Current for one speed of a wiper motor enters through this conductor, which is moulded into the plastic cover. Each motor has two, so we need a million a year.

Datum: the cover's inner face and the centre line of the plug's contact. The contact grips a 2.8 x 0.8 mm blade from below. The socket's floor is 3.3 mm below the face and its mouth 16.4 mm; the blade must stay at least 3 mm inside the mouth. On the inner face, a motor lead is soldered on 5 mm from the centre line, and a capacitor's leg at 13.5 or 19.8 mm, depending on which speed it serves. There is room for 30 mm. Neighbouring conductors lie at 5 mm pitch.

It carries 7.5 A in running and about 23 A for up to 20 s in a jam. The plug pushes on it whenever it is fitted. Damp air, -30 to 80 °C.

The plug fixes the section, 2.8 x 0.8 mm, so I keep it throughout and bend one strip into an L. Brass C260 is stiff enough for a blade and conducts well. At 2.24 mm² it carries 3.3 A/mm² in running and 10 A/mm² in a short jam. After stamping and bending, it is tumbled and tinned with 3 µm, for the solder joints and the plug.

The blade reaches 12 mm below the cover's inner face. That leaves 8.7 mm free in the socket and its tip 4.4 mm inside the mouth. The strip runs 26 mm along the face, past both capacitor positions, so one part serves both speeds.

The bend has a 0.8 mm inner radius, one thickness, which this brass takes without cracking. The strip's top lies level with the cover's inner face, open for soldering, and the plastic round the bend holds it against the plug's push.

CAD program (CadQuery, mm):

```python
"""Motor terminal."""

import cadquery as cq

BLADE_W = 2.8
BLADE_T = 0.8
BLADE_L = 12
MOTOR_STRIP = 26

length = MOTOR_STRIP

t = BLADE_T
result = (
    cq.Workplane("YZ")
    .moveTo(-length, 0)
    .lineTo(-length, -t)
    .lineTo(-1.5 * t, -t)
    .tangentArcPoint((-t / 2, -2 * t), relative=False)
    .lineTo(-t / 2, -BLADE_L)
    .lineTo(t / 2, -BLADE_L)
    .lineTo(t / 2, -2 * t)
    .tangentArcPoint((-1.5 * t, 0), relative=False)
    .close()
    .extrude(BLADE_W / 2, both=True)
)
```
